- Closes the window in a robot's pedestal and carries all its connections.
- Datum: the window's middle, mm.
- Window: 126 x 184; round it a flat seat of about 158 x 216, with M4 threads at (±47, ±99) and (±70, ±33). A rubber gasket lies between.
- Two power connectors: 44 x 36 openings, M3 screws on 52 x 30, flanges 59 x 42.
- Four narrow connectors: 18 x 38 openings, M3 screws 48 apart, flanges 24 x 55.
- Two round connectors and four air fittings: M14 bodies, hexagons of 19 at most, nuts behind.
- Behind it, a battery board of 34 x 62 on two M3 posts, 52 apart, and a pressed-in M4 earth stud.
- Plugs are pulled by hand. Indoors, with oil mist; 300 a year.

Everything with a body behind the panel has to pass a window of 126 x 184 mm, so the layout comes first. The two power connectors stand one above the other in the middle, with a pair of narrow ones on each side; at least 7 mm stays free between their flanges. The six round bodies sit above, 28 mm apart, which leaves a spanner about 6 mm between hexagons. The battery board takes the remaining top corner.

The plate is 156 x 214 mm with 24 mm corners, and ends 1 mm inside the seat's edge all round. It is laser cut from 3 mm mild steel. That thickness gives the sixteen M3 threads for the connectors six turns each, so no nuts are needed behind them, and it holds the pressed stud. 

Tumbling takes the burrs off the openings, and 8 µm of zinc keeps rust away.

CAD program (CadQuery, mm):

```python
"""Connector panel."""

import cadquery as cq

CLEAR = {2: 2.4, 2.5: 2.9, 3: 3.4, 4: 4.5, 5: 5.5, 6: 6.6, 12: 14}
EARTH_M = 4
PANEL_W = 156
PANEL_H = 214
PANEL_T = 3
PANEL_CORNER = 24
PANEL_EARTH = (30, 24)
PANEL_SCREWS = [(s * x, y) for s in (-1, 1) for x, y in ((47, 99), (70, 33), (70, -33), (47, -99))]
POWER_SOCKETS, POWER_CUTOUT, POWER_SCREWS = [(0, -4), (0, -68)], (44, 36), [(x, y) for x in (-26, 26) for y in (-15, 15)]
SIGNAL_SOCKETS, WAIST_SOCKETS = [(-50, 0), (-50, -62), (50, -62)], [(50, 0)]
NARROW_SOCKETS, NARROW_CUTOUT, NARROW_SCREWS = SIGNAL_SOCKETS + WAIST_SOCKETS, (18, 38), [(0, -24), (0, 24)]
USER_SOCKETS, AIR_INLETS = [(-14, 70), (-14, 42)], [(x, y) for y in (70, 42) for x in (14, 42)]
BULKHEAD_M = 14
BATTERY_AT = (-43, 56)
BATTERY_SCREWS = [(10, -26), (10, 26)]
SOCKET_SCREW_M = 3


def about(centres, spots):
    return [(x + u, y + v) for x, y in centres for u, v in spots]


panel = (
    cq.Workplane("XY")
    .box(PANEL_W, PANEL_H, PANEL_T, centered=(True, True, False))
    .edges("|Z")
    .fillet(PANEL_CORNER)
)

for spots, cutout in ((POWER_SOCKETS, POWER_CUTOUT), (NARROW_SOCKETS, NARROW_CUTOUT)):
    openings = (
        cq.Workplane("XY")
        .pushPoints(spots)
        .box(*cutout, PANEL_T, centered=(True, True, False))
        .edges("|Z")
        .fillet(2)
    )
    panel = panel.cut(openings)

for spots, d in (
    (USER_SOCKETS + AIR_INLETS, BULKHEAD_M + 0.2),
    (PANEL_SCREWS, CLEAR[4]),
    (about([BATTERY_AT], BATTERY_SCREWS), CLEAR[3]),
    ([PANEL_EARTH], EARTH_M),
    (about(POWER_SOCKETS, POWER_SCREWS) + about(NARROW_SOCKETS, NARROW_SCREWS), SOCKET_SCREW_M),
):
    panel = panel.faces(">Z").workplane(origin=(0, 0, PANEL_T)).pushPoints(spots).hole(d)

result = panel
```
